This body links a robot's bend axis (x) to its tool axis (y, tool toward −y). The axes cross at zero. It swings ±150° in a fork 132 mm wide inside; 400 a year.

- **+x:** a reducer's output drives it: face at x = 44, 68 mm across, eight M6 holes on 40 mm. The reducer's fixed 82 mm body reaches in to x = 50.
- **−x:** a trunnion with a 70 mm spigot seats at x = −60, held by six M4 screws on 59 mm, at 40, 90, 137, 223, 270 and 320° from +y toward +z.
- **Front:** the tool bearing, 100 × 13 mm, has its rear at y = −74, on a 0.5 mm shim. A ring with a 118 mm spigot closes the front at y = −90, over a 0.45 mm gasket, with four M5 screws at x, z = ±55. A lip seal, 63 × 5 mm, sits behind the ring gear, with its rear at y = −44.
- **Gears:** a shaft parallel to y at x = −50 drives the tool's ring gear. Its needle bearings are 19 mm (y −53 to −37) and 14 mm (y 14 to 24). A bevel pair sits between them.

Keep a 50 mm passage along y. Peaks: 137 N m bending, 90 N m tool. Grease inside, mist outside.

Weight here loads every joint behind it, and the shape is mostly hollows, so I cast it in A356. Sand with cores suits 400 a year.

The ears are milled to 128 mm over all, which leaves 2 mm on each side in the fork. The near ear carries a pot that surrounds the reducer's nose, so the output can bolt on deep inside, at x = 44. The far ear is 39 mm thick, because it holds the shaft at x = −50, and a milled pocket from outside takes the bevel wheel.

Gear play depends on the distance between tool bearing and shaft. Both seats are bored from the front, each within 0.02 mm of position; that much error changes the play by about 0.015 mm. The rear needle cup is pressed into a reamed bore of 13.97 mm.

The passage is cored at 52 mm through the front, and boring opens it there to 57 mm or more. Behind that, the far ear's cast face at x = −25 just touches the 50 mm passage, with nothing to spare: once bored, each casting must pass a 50 mm bar before it is assembled, and whatever stands proud is ground off. Collars in the seats of the tool bearing and the lip seal hold the bar on the tool axis; loose, it could dodge 3.5 mm toward the pot and miss the fault. Grease enters at the bevel pair and leaves at the ring gear, through a 6 mm bypass.

CAD program (CadQuery, mm):

```python
"""Wrist body."""

import math
import cadquery as cq

RIGHT, LEFT, REAR, FRONT, UP, DOWN = (cq.Vector(*v) for v in ((1, 0, 0), (-1, 0, 0), (0, 1, 0), (0, -1, 0), (0, 0, 1), (0, 0, -1)))
STOCK = 2.5  # on most machined faces of the casting; the ears have 2
FIT = 0.03
PRESS = 0.02
CUP_PRESS = 0.03
GASKET_GAP = 0.45
LEAD = 0.6  # lead-in chamfers
DRILL_POINT, JIG_POINT = 140, 118
PITCH = {4: 0.7, 5: 0.8, 6: 1}
CORD, GROOVE_WIDTH, GROOVE_DEPTH = 2, 2.8, 1.55  # O-rings in faces


def side(x):
    """Sketches in y and z; they extrude toward +x."""
    return cq.Workplane("YZ", origin=(x, 0, 0))


def across(y):
    """Sketches in x and z; they extrude toward the front."""
    return cq.Workplane("XZ", origin=(0, y, 0))


def closed(plane, bends):
    """A wire of arcs or corners, each a tuple of three points or one, with straight lines between them."""
    end = bends[0][0]
    wire = plane.moveTo(end.x, end.y)
    for bend in bends:
        if (bend[0] - end).Length > 1e-6:
            wire = wire.lineTo(bend[0].x, bend[0].y)
        if len(bend) == 3:
            wire = wire.threePointArc(bend[1], bend[2])
        end = bend[-1]
    return wire.close()


def outline(plane, corners):
    """A polygon through (u, v), or (u, v, radius) where the corner is rounded."""
    points, bends = [cq.Vector(*c[:2]) for c in corners], []
    for k, (corner, p) in enumerate(zip(corners, points)):
        if len(corner) < 3:
            bends.append((p,))
            continue
        a, b = (points[k - 1] - p).normalized(), (points[(k + 1) % len(points)] - p).normalized()
        half = math.acos(a.dot(b)) / 2
        run = corner[2] / math.tan(half)
        bends.append((p + a * run, p + (a + b).normalized() * (corner[2] * (1 / math.sin(half) - 1)), p + b * run))
    return closed(plane, bends)


def band(plane, circles, inset=0.0):
    """A band drawn counter-clockwise round circles (u, v, radius); it passes those of negative radius on their other side."""
    circles = [(cq.Vector(u, v), r - inset) for u, v, r in circles]
    normals = [math.atan2((b - a).y, (b - a).x) - math.acos((ra - rb) / (b - a).Length) for (a, ra), (b, rb) in zip(circles, circles[1:] + circles[:1])]
    bends = []
    for k, (centre, r) in enumerate(circles):
        turn = (normals[k] - normals[k - 1]) % math.tau - math.tau * (r < 0)
        bends.append(tuple(centre + cq.Vector(math.cos(t), math.sin(t)) * r for t in (normals[k - 1], normals[k - 1] + turn / 2, normals[k])))
    return closed(plane, bends)


def coved(circles, r):
    """The circles of a band, with a cove of that radius from each to the next."""
    out = []
    for (*a, ra), (*b, rb) in zip(circles, circles[1:] + circles[:1]):
        span, near, far = math.dist(a, b), ra + r + 0.02, rb + r + 0.02
        way = math.atan2(b[1] - a[1], b[0] - a[0]) - math.acos((span**2 + near**2 - far**2) / (2 * span * near))
        out += [(*a, ra), (a[0] + near * math.cos(way), a[1] + near * math.sin(way), -r)]
    return out


def polar(r, degrees):
    return r * math.cos(math.radians(degrees)), r * math.sin(math.radians(degrees))


def turned(profile, at, way):
    """A half section (radius, height), revolved round the axis that leaves `at` that way."""
    along = REAR if abs(way.x) > 0.9 else RIGHT
    plane = cq.Workplane(cq.Plane(at, along, along.cross(way)))
    return outline(plane, profile).revolve(360, (0, 0, 0), (0, 1, 0))


def circle_of(x, d, angles):
    """Points on a circle round the x axis, at these angles."""
    return [(x, *polar(d / 2, a)) for a in angles]


def steps(count, start):
    return [start + 360 * k / count for k in range(count)]


def seat(at, way, d, depth, boss=0, fit=False, lead=LEAD):
    """A round recess with its floor at `at`. boss: what stays standing in its middle."""
    r, inner = d / 2, boss / 2
    mouth = [(r, depth - lead), (r + lead, depth)] if fit else [(r, depth)]
    return turned([(inner, 0), (r, 0), *mouth, (inner, depth)], at, way)


def flat(at, way, along, length, width, depth=STOCK + 0.5):
    """A milled face round `at`, so long in the direction `along` and so wide."""
    return cq.Workplane(cq.Plane(at, along, way)).rect(length, width).extrude(depth)


def drilled(at, way, d, depth, drill=None, run=0, point=DRILL_POINT):
    """A hole from its mouth inward. drill: the smaller drill that goes first, deeper by `run`."""
    drill = drill or d
    step = [(drill / 2, -depth), (drill / 2, -depth - run)] if run else []
    tip = drill / 2 / math.tan(math.radians(point / 2))
    return turned([(0, 0), (d / 2, 0), (d / 2, -depth), *step, (0, -depth - run - tip)], at, way)


def tapped(at, way, d, depth, pitch):
    return drilled(at, way, d, depth, d - pitch, 2 * pitch)


def screw_holes(points, way, size, length, grip):
    """The tapped holes of cap screws, in the joint's face."""
    depth = math.ceil(2 * (length - grip + 1.5 * PITCH[size])) / 2
    return [tapped(p, way, size, depth, PITCH[size]) for p in points]


def groove(at, way, bore, cord=CORD, depth=GROOVE_DEPTH, width=GROOVE_WIDTH):
    """The groove of an O-ring of that bore, in the face at `at`."""
    return seat(cq.Vector(*at) - way * depth, way, bore + cord + width, depth, boss=bore + cord - width)


J5_BODY, J5_OUTPUT, J5_REACH, J5_FLOOR = 82, 68, 34, 11  # strain wave reducer; floor: the thickness of the output's end
J6_PINION_R, J6_WHEEL_R = 1.25 * 12 / 2, 1.25 * 68 / 2
J6_REAR_SEAL = (55, 63, 5)
J5_BEARING = (70, 90, 10)
J6_BEARING = (70, 100, 13)
FRONT_NEEDLES, REAR_NEEDLES = (12, 19, 16), (10, 14, 10)
PLUG_THREAD = 10
PLUG_PITCH = 1
GREASE_WAY = 6
FORK_OUT = 78
NOSE_R, NOSE_FRONT, NOSE_REAR, NOSE_SCREW, NOSE_LUG = 64, -90, -48, 55, 7.5
NOSE_BULGE, NOSE_COVE = 110, 40  # radius of each side, and of the coves beside each lug
NOSE = coved([c for a in steps(4, 0) for c in ((*polar(NOSE_R + 4 * (a % 180 > 0) - NOSE_BULGE, a), NOSE_BULGE), (*polar(NOSE_SCREW * math.sqrt(2), a + 45), NOSE_LUG))], NOSE_COVE)
RING_THICK, RING_PILOT, RING_PILOT_LENGTH = 9, 118, 3
NOSE_FACE = NOSE_FRONT + GASKET_GAP
EAR_OUT, NEAR_EAR_IN, FAR_EAR_IN, EAR_HALF, POT_END = 64, 52, -25, 56, 29
J5_OUTPUT_FACE = FORK_OUT - J5_REACH
OFFSET = -(J6_PINION_R + J6_WHEEL_R)  # x of the offset shaft
J6_BEARING_Y, J6_SHIM = NOSE_FRONT + RING_PILOT_LENGTH + J6_BEARING[2], 0.5  # the shim is peeled until the nose ring clamps the bearing by 0.05
GEAR_FLOOR, HEAD_FLOOR, BEVEL_FLOOR, REAR_NEEDLES_Y = -53, -49.5, -22, 14
TRUNNION_FACE = 4 - EAR_OUT
GREASE_INLET, GREASE_OUTLET = cq.Vector(-48, -10, -54), cq.Vector(-44, -68, NOSE_R)  # in at the bevel pair, through a bypass, and out at the ring gear
REAR_SEAT = J6_REAR_SEAL[2] + 0.5  # the depth of the rear seal's seat

WRIST_CUTS = [
    # nose face
    flat((0, NOSE_FACE, 0), FRONT, RIGHT, 134, 150),
    # pilot seat
    seat((0, NOSE_FRONT + RING_PILOT_LENGTH + 0.5, 0), FRONT, RING_PILOT, RING_PILOT_LENGTH + 0.5 - GASKET_GAP, fit=True),
    # bearing seat
    seat((0, J6_BEARING_Y + J6_SHIM, 0), FRONT, J6_BEARING[1], J6_BEARING[2], fit=True),
    # gear room
    seat((0, GEAR_FLOOR, 0), FRONT, 90, GEAR_FLOOR - J6_BEARING_Y - J6_SHIM),
    # room for the screw heads
    seat((0, HEAD_FLOOR, 0), FRONT, 73, HEAD_FLOOR - GEAR_FLOOR),
    # seal seat
    seat((0, HEAD_FLOOR + REAR_SEAT, 0), FRONT, J6_REAR_SEAL[1], REAR_SEAT, fit=True),
    # hub room
    seat((0, HEAD_FLOOR + 9.5, 0), FRONT, J6_REAR_SEAL[0] + 2, 9.5 - REAR_SEAT),
    # pinion room
    seat((OFFSET, GEAR_FLOOR, 0), FRONT, FRONT_NEEDLES[1] + 2, GEAR_FLOOR - NOSE_FACE),
    # front needle seat
    seat((OFFSET, GEAR_FLOOR + FRONT_NEEDLES[2], 0), FRONT, FRONT_NEEDLES[1] - PRESS, FRONT_NEEDLES[2], fit=True, lead=0.3),
    # shaft's way
    drilled((OFFSET, GEAR_FLOOR, 0), FRONT, REAR_NEEDLES[1] + 1, BEVEL_FLOOR - GEAR_FLOOR + 1),
    # rear needle seat: 14 R6, for a drawn cup in light metal
    drilled((OFFSET, BEVEL_FLOOR, 0), FRONT, REAR_NEEDLES[1] - CUP_PRESS, REAR_NEEDLES_Y + REAR_NEEDLES[2] - BEVEL_FLOOR, 13.75, 1),
    # grease bypass
    drilled((-37, GEAR_FLOOR, 17), FRONT, GREASE_WAY, 40),
    # nose screws
    *screw_holes([(i * NOSE_SCREW, NOSE_FACE, j * NOSE_SCREW) for i in (-1, 1) for j in (-1, 1)], FRONT, 5, 20, RING_THICK + GASKET_GAP - 1),
    # far ear face
    flat((-EAR_OUT, 0, 0), LEFT, REAR, 190, 150),
    # trunnion seat
    seat((TRUNNION_FACE, 0, 0), LEFT, J5_BEARING[0] + PRESS + FIT, EAR_OUT + TRUNNION_FACE, fit=True),
    # room for the bevel wheel's hub
    flat((OFFSET + 21, (BEVEL_FLOOR + REAR_NEEDLES_Y - 1) / 2, 0), LEFT, REAR, REAR_NEEDLES_Y - 1 - BEVEL_FLOOR, 30, OFFSET + 21 - TRUNNION_FACE).edges("|X").fillet(5.1),
    # room for its teeth
    flat((OFFSET + 21, -7, 0), LEFT, REAR, 16, 43, OFFSET + 21 - TRUNNION_FACE).edges("|X").fillet(5.1),
    # trunnion screws
    *screw_holes(circle_of(TRUNNION_FACE, 59, (40, 90, 137, 223, 270, 320)), LEFT, 4, 25, 14),
    # near ear face
    flat((EAR_OUT, 0, 0), RIGHT, REAR, 190, 150),
    # room for the J5 reducer
    seat((J5_OUTPUT_FACE + 5, 0, 0), RIGHT, J5_BODY + 3, EAR_OUT - J5_OUTPUT_FACE - 5),
    # output seat
    seat((J5_OUTPUT_FACE, 0, 0), RIGHT, J5_OUTPUT, 5, fit=True),
    # O-ring groove, round the wrist screws and the cup's bore
    groove((J5_OUTPUT_FACE, 0, 0), RIGHT, 50),
    # wrist screws, through the reducer's cup
    *screw_holes(circle_of(J5_OUTPUT_FACE, 40, steps(8, 0)), RIGHT, 6, 20, J5_FLOOR),
]
for p, way, deep in ((GREASE_INLET, DOWN, 34), (GREASE_OUTLET, UP, 56)):
    WRIST_CUTS += [
        seat(p, way, 14, 5),  # plug face
        drilled(p, way, GREASE_WAY, deep),  # grease way
        tapped(p, way, PLUG_THREAD, 10, PLUG_PITCH),  # grease plug
    ]
# one of the pair across a joint that the mastering gauge's two pins enter, at one angle of that joint only
WRIST_JIG = [drilled(((NEAR_EAR_IN + EAR_OUT) / 2, -36, EAR_HALF), UP, 5, 7, 4.8, point=JIG_POINT)]


def wrist_casting():
    far_ear, centre = [(22, 0, 58), (-52, 40, 14), (-52, -40, 14)], (0, 0, 0)
    nose = band(across(NOSE_FRONT - STOCK), NOSE, -0.8).extrude(NOSE_FRONT - STOCK - NOSE_REAR).faces(">Y").edges().fillet(5)
    # pad for the axis label
    label = (
        outline(side(-30), [(NOSE_FRONT - 1, 50), (NOSE_FRONT - 1, 72, 2), (-68, 74, 4), (-41, 68, 4), (-41, 50)])
        .extrude(48)
        .faces(">X").edges().fillet(1.5)
        .faces("<X").edges().fillet(1.5)
    )
    plug = (
        cq.Workplane("XY", origin=(GREASE_OUTLET.x, GREASE_OUTLET.y, 50))
        .circle(17 / 2)
        .extrude(GREASE_OUTLET.z + STOCK - 50)
        .faces(">Z").edges().fillet(1)
    )
    far = band(side(-EAR_OUT - 2), far_ear).extrude(EAR_OUT + 2 + FAR_EAR_IN).faces(">X").edges().fillet(11)
    near = (
        outline(side(EAR_OUT + 2), [(-56, -EAR_HALF), (62, -EAR_HALF, 30), (62, EAR_HALF, 6), (-56, EAR_HALF)])
        .extrude(NEAR_EAR_IN - EAR_OUT - 2)
        .faces("<X").edges().fillet(2)
    )
    # the pot round the J5 reducer, the boss of the rear seal, and their rooms
    pot = turned([(0, POT_END), (26, POT_END, 4), (47.5, 45, 4), (47.5, NEAR_EAR_IN + 2), (0, NEAR_EAR_IN + 2)], centre, RIGHT)
    boss = turned([(0, 41), (36.5, 41, 2), (39, 50), (0, 50)], centre, FRONT)
    block = (
        cq.Workplane("XY", origin=(33, NOSE_REAR - 4, -36))
        .box(NEAR_EAR_IN + 3 - 33, -20 - NOSE_REAR + 4, 72, centered=False)
        .edges().fillet(2)
    )
    pot_room = turned([(0, J5_OUTPUT_FACE + STOCK), (30, J5_OUTPUT_FACE + STOCK), (31, J5_OUTPUT_FACE + 8), (39, J5_OUTPUT_FACE + 8), (40, 70), (0, 70)], centre, RIGHT)
    nose_room = turned([(0, 40), (26, 40), (26, STOCK - GEAR_FLOOR), (42, STOCK - GEAR_FLOOR), (42.5, 76), (47, 76.5), (47.5, 100), (0, 100)], centre, FRONT)
    return (
        nose.union(label).union(plug).union(far).union(near)
        .union(pot).union(boss).union(block)
        .cut(pot_room).cut(nose_room)
    )


wrist = wrist_casting().val().cut(*(cut.val() for cut in WRIST_CUTS + WRIST_JIG)).clean()

result = cq.Workplane(obj=wrist)
```
